To lower the ram of a hand-pumped press, a screwed stem lifts a 5 mm ball off its seat and lets 40 MPa oil back to the tank; the seat's body is needed 300 times a year. Depths count from the block's front face: the cavity is tapped M20 x 1.5 to 15.5 mm and bored 14.5 mm from 18.5 to 47 mm, where a copper washer (10.2 x 14 x 1 mm) surrounds the 3 mm pressure duct, and a 4 mm return opens into its side at 39 mm. The 7.95 mm stem has its ball's centre at 38.5 mm when shut, O-rings between 24 and 31 mm, an M10 thread from 15.5 to 2.3 mm, then a 12 mm collar that moves out to -0.5 mm, where an M14 x 1 gland with a 5.5 mm shank stops it.

One cartridge holds seat, stem thread and seal bore, so all of them can be cut from the front in one holding and the ball meets its seat squarely. I turn it from 42CrMo4 hexagon bar, since the ball would dent aluminium.

The nose seals on the copper washer. The 24 mm hexagon stays 0.5 mm off the block, so tightening loads the washer and nothing else.

The ball closes a 90° cone over the 3 mm duct. Past it, oil leaves by a 3 mm cross hole at 37 mm depth. The neck there is 12.5 mm, which leaves a 1 mm gap all round to the return, whichever way the hole ends up facing. An O-ring in the 14.45 mm land shuts that gap toward the front.

Oil pushes on the nose with 40 MPa × 82 mm² = 3.3 kN. Beside the cross hole the neck has 59 mm², so it sees 56 MPa before tightening.

CAD program (OpenSCAD, mm):

```openscad
// Release body. Its nose seals on a copper washer; oil leaves the seat by the cross hole and the room round its neck, which an O-ring shuts.

$fn = 96;

SLIP = 0.05;
EDGE = 0.5;  // chamfer
FINE_EDGE = 0.3;
MOUTH = 2 * FINE_EDGE;  // a tapped or reamed hole is countersunk this much over its size
DRILL_POINT = 118;
PITCH = 1.5;  // ISO 261 coarse, M10
PORT_PITCH = 1;
RUN_OUT = 2.5;  // length of the groove in which a thread ends
UNDER_ROOT = 1.15;  // depth of that groove, and the chamfer at the tip
SPARE_DRILLED = 2.5;  // pitches drilled past the tap
SMALL_GROOVE_DEPTH = 1.2;
SMALL_GROOVE_W = 2.1;
DUCT_D = 3;
WASHER_D = 14;
RELEASE_M = 20;
RELEASE_SHANK = 13;
RELEASE_HEX = 24;
RELEASE_HEAD_H = 6;
RELEASE_LAND_D = 14.5;
RELEASE_LAND_Z = -26;
RELEASE_GROOVE_Z = -23;
RELEASE_L = 46;
RELEASE_NECK_D = 12.5;
RELEASE_NOSE_L = 4;
RELEASE_SEAT_D = 4;
RELEASE_FLOOR = 40;
RELEASE_CROSS = 37;  // the hole by which the oil leaves
RELEASE_TAPPED = 24;
GLAND_M = 14;
GLAND_TAPPED = 7;
GLAND_BORED = 9.5;
STEM_D = 8;
STEM_M = 10;
eps = 0.01;

// How far a drill's point runs ahead of the diameter d.
function point_length(d, angle = DRILL_POINT) = d / 2 / tan(angle / 2);

// A turned shape, from corners [diameter, z].
module turned(corners) {
    rotate_extrude()
        polygon([for (c = corners) [c[0] / 2, c[1]]]);
}

// A hexagon with its corners chamfered at 30 degrees.
module hexagon_head(across_flats, start, end) {
    corners = across_flats / cos(30) + EDGE;
    face_d = across_flats - EDGE;
    drop = (corners - face_d) / 2 * tan(30);
    intersection() {
        translate([0, 0, start])
            cylinder(h = end - start, d = across_flats / cos(30), $fn = 6);
        turned([
            [0, start], [face_d, start], [corners, start + drop],
            [corners, end - drop], [face_d, end], [0, end]
        ]);
    }
}

// A stepped hole along +z; each step is [diameter, depth]. It ends in a drill's point unless it is flat.
module drill(steps, flat = false) {
    last = steps[len(steps) - 1];
    point = flat ? 0 : point_length(last[0]);
    turned([
        [0, -eps],
        for (i = [0 : len(steps) - 1])
            each [[steps[i][0], i == 0 ? -eps : steps[i - 1][1]], steps[i]],
        [0, last[1] + point]
    ]);
}

// A cone of 90 degrees along +z.
module countersink(d) {
    translate([0, 0, -eps])
        cylinder(h = d / 2 + eps, r1 = d / 2 + eps, r2 = 0);
}

land = RELEASE_LAND_D - SLIP;
groove_d = RELEASE_LAND_D - 2 * SMALL_GROOVE_DEPTH;
root_d = RELEASE_M - 2 * UNDER_ROOT;

module shank() {
    turned([
        [0, -RELEASE_L],
        // nose and neck
        [WASHER_D, -RELEASE_L],
        [WASHER_D, RELEASE_NOSE_L - RELEASE_L],
        [RELEASE_NECK_D, RELEASE_NOSE_L - RELEASE_L],
        [RELEASE_NECK_D, RELEASE_LAND_Z],
        // land, with the groove of its O-ring
        [land - 2 * EDGE, RELEASE_LAND_Z],
        [land, RELEASE_LAND_Z + EDGE],
        [land, RELEASE_GROOVE_Z],
        [groove_d, RELEASE_GROOVE_Z],
        [groove_d, RELEASE_GROOVE_Z + SMALL_GROOVE_W],
        [land, RELEASE_GROOVE_Z + SMALL_GROOVE_W],
        [land, -RELEASE_SHANK],
        // thread, with the groove in which it ends
        [root_d, -RELEASE_SHANK],
        [RELEASE_M, -RELEASE_SHANK + UNDER_ROOT],
        [RELEASE_M, EDGE - RUN_OUT],
        [root_d, EDGE - RUN_OUT],
        [root_d, EDGE + eps],
        [0, EDGE + eps]
    ]);
}

difference() {
    union() {
        shank();
        hexagon_head(RELEASE_HEX, EDGE, RELEASE_HEAD_H);
    }

    // gland seat, stem thread and stem bore
    translate([0, 0, RELEASE_HEAD_H]) rotate([180, 0, 0]) {
        drill([
            [GLAND_M, GLAND_TAPPED],
            [GLAND_M - PORT_PITCH, GLAND_BORED],
            [STEM_M, RELEASE_TAPPED],
            [STEM_M - PITCH, RELEASE_TAPPED + SPARE_DRILLED * PITCH]
        ]);
        countersink(GLAND_M + MOUTH);
        drill([[STEM_D, RELEASE_HEAD_H + RELEASE_FLOOR]], flat = true);
    }

    // duct and its seat
    translate([0, 0, -RELEASE_L])
        drill([[DUCT_D, RELEASE_L - RELEASE_FLOOR]]);
    translate([0, 0, -RELEASE_FLOOR]) rotate([180, 0, 0])
        countersink(RELEASE_SEAT_D);

    // cross hole
    translate([0, RELEASE_NECK_D, -RELEASE_CROSS]) rotate([90, 0, 0])
        drill([[DUCT_D, 2 * RELEASE_NECK_D]]);
}
```
